A steering hub carries a driven wheel through this one-sided bracket. Heights are from the axle; y runs from the steering axis to the leg.

- Floor at −70 mm: 1,500 N up, 1,050 N sideways.
- Wheel 140 × 35 mm, centred.
- Hub: face at 86.5 mm, 53.96 mm pilot, M5 on 36 mm at 0, 45, 135, 180, 225, 315°, 4 mm dowel at 270°. A 65 mm stop lug sweeps above 88.5 mm.
- Axle: face at y 37, 55.96 mm pilot, six M5 on 68 mm from 0°, 5 mm dowel at 270°; leads at radius 33, 210°.
- Behind: flat board, M2.5 on 77 mm at 30, 150, 255, 330°; sealed hood, M3 on 101 mm at 45° and every 90°, and at (±20, 84).
- Plugs of up to 10.2 × 5.2 mm, the largest with one end rounded to a 2.4 mm radius, pass from hub to board.
- Flush three-stepped stop block: M4 at (−44.7, 15.7), dowel at (−46.5, 28).
- Within 85 mm radius; 300 yearly.

A sideways skid bends the leg most at its root, 137 mm above the floor: 1,050 × 0.137 + 1,500 × 0.042 = 207 N m. With 104 mm of width and 10 mm of thickness that gives about 120 MPa, half of what 6061-T6 yields at. A 10 mm fillet eases the corner.

It is milled from a block, since 300 a year do not pay for a casting tool and both joints need machining anyway.

The arch has a 77 mm radius, 7 mm clear of the tyre, and leaves 14 mm of metal under the top, before the wells are cut. The lug runs in a 66 mm well. Axle screws sink 5.5 mm into the leg's back, so the board lies flat. The plugs' way runs through the top into a well under the hub, whose floor over the arch is 1.5 mm. The stop block sits in a pocket of three steps. A groove 1.35 mm deep holds the hood's foam seal.

CAD program (CadQuery, mm):

```python
"""Bracket. Its origin lies on the axle, under the hub; BRACKET_TOP, HUB_SCREW_SEAT and every ..._Z are levels above the floor, 70 mm lower."""

from math import cos, radians, sin, sqrt, tan
import cadquery as cq

PITCH = {2.5: 0.45, 3: 0.5, 4: 0.7, 5: 0.8}  # ISO 261 coarse threads
CLEAR = {3: 3.4, 4: 4.5, 5: 5.5}  # ISO 273 medium clearance holes
DRILL_POINT = 140
REAM_STOCK, REAM_RUN = 0.2, 1.0  # a reamed hole is drilled this much smaller and deeper
PIN_PRESS = 0.03  # the reamer for a pressed pin is this much smaller
DOWEL_SLIP = 0.02


def polar(r, angle):
    return r * cos(radians(angle)), r * sin(radians(angle))


def circle_of(pcd, angles):
    return [polar(pcd / 2, a) for a in angles]


def evenly(count, start=0):
    return [start + 360 * k / count for k in range(count)]


TYRE_D = 140
AXLE_Z = TYRE_D / 2
BRACKET_W, BRACKET_FRONT, BRACKET_TOP, BRACKET_CORNER, BRACKET_EDGE = 104, -37, 161, 21, 0.7
LEG_IN, LEG_OUT, LEG_R, LEG_WAIST = 37, 47, 58, 50
ARCH_R, ARCH_ROOT = 77, 10
WELL_D, WELL_Z = 66, 158  # the well in which the stop lug runs
HUB_PILOT_D, LEG_PILOT_D = 54, 56  # H7 pilots of the bracket's two joints
HUB_PCD, LEG_PCD = 36, 68
HUB_SCREW_AT, LEG_SCREW_AT = circle_of(HUB_PCD, (0, 45, 135, 180, 225, 315)), circle_of(LEG_PCD, evenly(6))  # six M5 at each joint
HUB_DOWEL_AT, LEG_DOWEL_AT = polar(HUB_PCD / 2, 270), polar(LEG_PCD / 2, 270)
HUB_SCREW_SEAT, LEG_SCREW_SEAT = 151, 41.5
WAY_W, WAY_H, WAY_Z = 12, 6.5, 152  # the harness passes through the bracket's top with its plugs on
WAY_WELL_D, WAY_WELL_Z, WAY_TAIL, LEG_SLOT_W = 18, 148.5, 15, 8
HOOD_SEAL = (92, 30, 88)
LEG_COVER_AT = circle_of(101, evenly(4, 45)) + [(side * 20, 84) for side in (-1, 1)]
FOAM_GROOVE_W = 2.5
FOAM_GROOVE_DEPTH = 1.35
SIDE_SLOT_X, SIDE_SLOT_FRONT, SIDE_SLOT_BACK = -35, -7, 4
SEAT_FRONT, ARM_OPENING_X = -3, -29
BOSS_AT, BOSS_R = (-44.7, 15.7), 7.3
BOSS_Z = 138.5
LOBE_AT, LOBE_R, LOBE_Z = (-46.5, 28), 5.5, 148
ARM_END, ARM_W, ARM_Z, ARM_BLEND = (-28.2, 14.5), 8, 152.5, 7
BLOCK_PLAY = 0.1
HUB_Z = 156.5
TRAVEL_BOARD_AT = circle_of(77, (30, 150, 255, 330))
POST_ANGLES = evenly(3, 90)
POST_R = 33
LEAD_ANGLE = POST_ANGLES[1]
LEG_T = LEG_OUT - LEG_IN
HUB_SCREW_BORE_D = 10
OPEN_X = -BRACKET_W / 2 - 8  # side openings run out past the bracket's left side


def level(z):
    """A workplane at this level above the floor."""
    return cq.Workplane("XY", origin=(0, 0, z - AXLE_Z))


def back():
    """A workplane on the bracket's back; it extrudes into the leg."""
    return cq.Workplane("XZ", origin=(0, LEG_OUT, 0))


def blind_hole(d, depth, drill_d, run):
    """One hole, with its mouth at the origin and its depth along +z."""
    end = depth + run
    tip = drill_d / 2 / tan(radians(DRILL_POINT / 2))
    points = [(0, 0), (d / 2, 0), (d / 2, depth), (drill_d / 2, depth), (drill_d / 2, end), (0, end + tip)]
    return cq.Workplane("XZ").polyline(points).close().revolve(360, (0, 0, 0), (0, 1, 0))


def tapped_hole(d, depth):
    return blind_hole(d, depth, d - PITCH[d], 2 * PITCH[d])


def reamed_hole(d, depth):
    return blind_hole(d, depth, round(d - REAM_STOCK, 1), REAM_RUN)


def leg():
    """Seen from the wheel's side: straight flanks that blend into a round end."""
    x, top = BRACKET_W / 2, ARCH_R / 2
    rise = sqrt((LEG_R + LEG_WAIST) ** 2 - (x + LEG_WAIST) ** 2)
    tx, tz = (v * LEG_R / (LEG_R + LEG_WAIST) for v in (x + LEG_WAIST, rise))
    return (
        back()
        .moveTo(-x, top)
        .lineTo(x, top)
        .lineTo(x, rise)
        .tangentArcPoint((tx, tz), relative=False)
        .threePointArc((0, -LEG_R), (-tx, tz))
        .tangentArcPoint((-x, rise), relative=False)
        .close()
        .extrude(LEG_T)
    )


def block_seats():
    """The stop block's three steps in the bracket, each with its floor."""
    (bx, by), (lx, ly), (ax, ay) = BOSS_AT, LOBE_AT, ARM_END
    boss_r, lobe_r, arm_r = BOSS_R + BLOCK_PLAY, LOBE_R + BLOCK_PLAY, ARM_W / 2 + BLOCK_PLAY
    blend, corner = ARM_BLEND - BLOCK_PLAY, 4
    boss = (
        level(BOSS_Z)
        .moveTo(OPEN_X, SEAT_FRONT)
        .lineTo(bx + boss_r, SEAT_FRONT)
        .lineTo(bx + boss_r, by)
        .threePointArc((bx, by + boss_r), (bx - sqrt(boss_r**2 - 3.5**2), by + 3.5))
        .lineTo(OPEN_X, by + 3.5)
        .close()
        .extrude(BRACKET_TOP - BOSS_Z)
    )
    lobe = (
        level(LOBE_Z)
        .moveTo(OPEN_X, by)
        .lineTo(lx + lobe_r, by)
        .lineTo(lx + lobe_r, ly)
        .threePointArc((lx, ly + lobe_r), (lx - sqrt(lobe_r**2 - 2.5**2), ly + 2.5))
        .lineTo(OPEN_X, ly + 2.5)
        .close()
        .extrude(BRACKET_TOP - LOBE_Z)
    )
    arm = (
        level(ARM_Z)
        .moveTo(OPEN_X, SEAT_FRONT)
        .lineTo(ARM_OPENING_X - corner, SEAT_FRONT)
        .tangentArcPoint((ARM_OPENING_X, SEAT_FRONT + corner), relative=False)
        .lineTo(ARM_OPENING_X, ay - arm_r)
        .lineTo(ax, ay - arm_r)
        .threePointArc((ax + arm_r, ay), (ax, ay + arm_r))
        .lineTo(lx + lobe_r + blend, ay + arm_r)
        .tangentArcPoint((lx + lobe_r, ay + arm_r + blend), relative=False)
        .lineTo(OPEN_X, ay + arm_r + blend)
        .close()
        .extrude(BRACKET_TOP - ARM_Z)
    )
    return boss, lobe, arm


def side_slot():
    """A pocket that opens through the bracket's left side."""
    return (
        cq.Workplane("XY", origin=(OPEN_X, SIDE_SLOT_FRONT, ARCH_R / 2))
        .box(SIDE_SLOT_X - OPEN_X, SIDE_SLOT_BACK - SIDE_SLOT_FRONT, BRACKET_TOP - AXLE_Z - ARCH_R / 2, centered=False)
        .edges("|Z and >X")
        .fillet(4)
    )


def leg_seal(grow):
    """A disc with a tongue that reaches up over the harness, grown on all sides."""
    d, width, top = HOOD_SEAL
    r, x, top = d / 2 + grow, width / 2 + grow, top + grow
    blend, corner = 7 - grow, 5.5 + grow
    rise = sqrt((r + blend) ** 2 - (x + blend) ** 2)
    tx, tz = (v * r / (r + blend) for v in (x + blend, rise))
    return (
        back()
        .moveTo(-x, rise)
        .lineTo(-x, top - corner)
        .tangentArcPoint((-x + corner, top), relative=False)
        .lineTo(x - corner, top)
        .tangentArcPoint((x, top - corner), relative=False)
        .lineTo(x, rise)
        .tangentArcPoint((tx, tz), relative=False)
        .threePointArc((0, -r), (-tx, tz))
        .tangentArcPoint((-x, rise), relative=False)
        .close()
        .extrude(FOAM_GROOVE_DEPTH)
    )


arch = (
    cq.Workplane("XZ", origin=(0, LEG_IN, 0))
    .circle(ARCH_R)
    .extrude(BRACKET_W)
    .faces(">Y")
    .edges()
    .fillet(ARCH_ROOT)
)
part = (
    cq.Workplane("XY", origin=(0, BRACKET_FRONT, ARCH_R / 2))
    .box(BRACKET_W, LEG_OUT - BRACKET_FRONT, BRACKET_TOP - AXLE_Z - ARCH_R / 2, centered=(True, False, False))
    .edges("|Z and <Y")
    .fillet(BRACKET_CORNER)
    .faces(">Z")
    .edges()
    .chamfer(BRACKET_EDGE)
    .union(leg())
    .cut(arch)
)

# the hub's seat, with a well and a tail in which a plug turns into the way
part = (
    part.cut(level(WELL_Z).circle(WELL_D / 2).extrude(BRACKET_TOP - WELL_Z))
    .cut(level(HUB_Z).circle(HUB_PILOT_D / 2).extrude(BRACKET_TOP - HUB_Z))
    .cut(level(WAY_WELL_Z).circle(WAY_WELL_D / 2).extrude(BRACKET_TOP - WAY_WELL_Z))
    .cut(level(WAY_WELL_Z).center(0, WAY_TAIL / 2).slot2D(WAY_TAIL + WAY_W, WAY_W, 90).extrude(BRACKET_TOP - WAY_WELL_Z))
)
for seat in block_seats():
    part = part.cut(seat)
part = part.cut(side_slot())

# holes from the top
part = (
    part.cut(level(HUB_Z).pushPoints(HUB_SCREW_AT).circle(CLEAR[5] / 2).extrude(-13))
    .cut(level(TYRE_D).pushPoints(HUB_SCREW_AT).circle(HUB_SCREW_BORE_D / 2).extrude(HUB_SCREW_SEAT - TYRE_D))
    .cut(level(BOSS_Z).pushPoints([BOSS_AT]).circle(4 / 2).extrude(-8))
)
for hole, (x, y), z in [
    (reamed_hole(4 - PIN_PRESS, 5), HUB_DOWEL_AT, HUB_Z),
    (reamed_hole(3 - PIN_PRESS, 5.5), LOBE_AT, LOBE_Z),
]:
    part = part.cut(hole.rotate((0, 0, 0), (1, 0, 0), 180).translate((x, y, z - AXLE_Z)))

# the leg's pilot, with a slot open to it, so that the motor's leads go in with their plugs on
slot_start = LEG_PILOT_D / 2 - 3
part = (
    part.cut(back().circle(LEG_PILOT_D / 2).extrude(LEG_T))
    .cut(
        back()
        .center(*polar((slot_start + POST_R) / 2, LEAD_ANGLE))
        .slot2D(POST_R - slot_start + LEG_SLOT_W, LEG_SLOT_W, LEAD_ANGLE)
        .extrude(LEG_T)
    )
    .cut(back().center(0, WAY_Z - AXLE_Z).slot2D(WAY_W, WAY_H).extrude(LEG_OUT - WAY_TAIL))
    .cut(leg_seal(FOAM_GROOVE_W / 2).cut(leg_seal(-FOAM_GROOVE_W / 2)))
)

# holes from the back
part = (
    part.cut(back().pushPoints(LEG_SCREW_AT).circle(CLEAR[5] / 2).extrude(LEG_T))
    .cut(back().pushPoints(LEG_SCREW_AT).circle(9.5 / 2).extrude(LEG_OUT - LEG_SCREW_SEAT))
    .cut(back().pushPoints([LEG_DOWEL_AT]).circle((5 + DOWEL_SLIP) / 2).extrude(LEG_T))
)
for hole, at in [(tapped_hole(3, 6), LEG_COVER_AT), (tapped_hole(2.5, 6.8), TRAVEL_BOARD_AT)]:
    part = part.cut(back().pushPoints(at).eachpoint(lambda loc: hole.val().moved(loc), True))

result = part
```
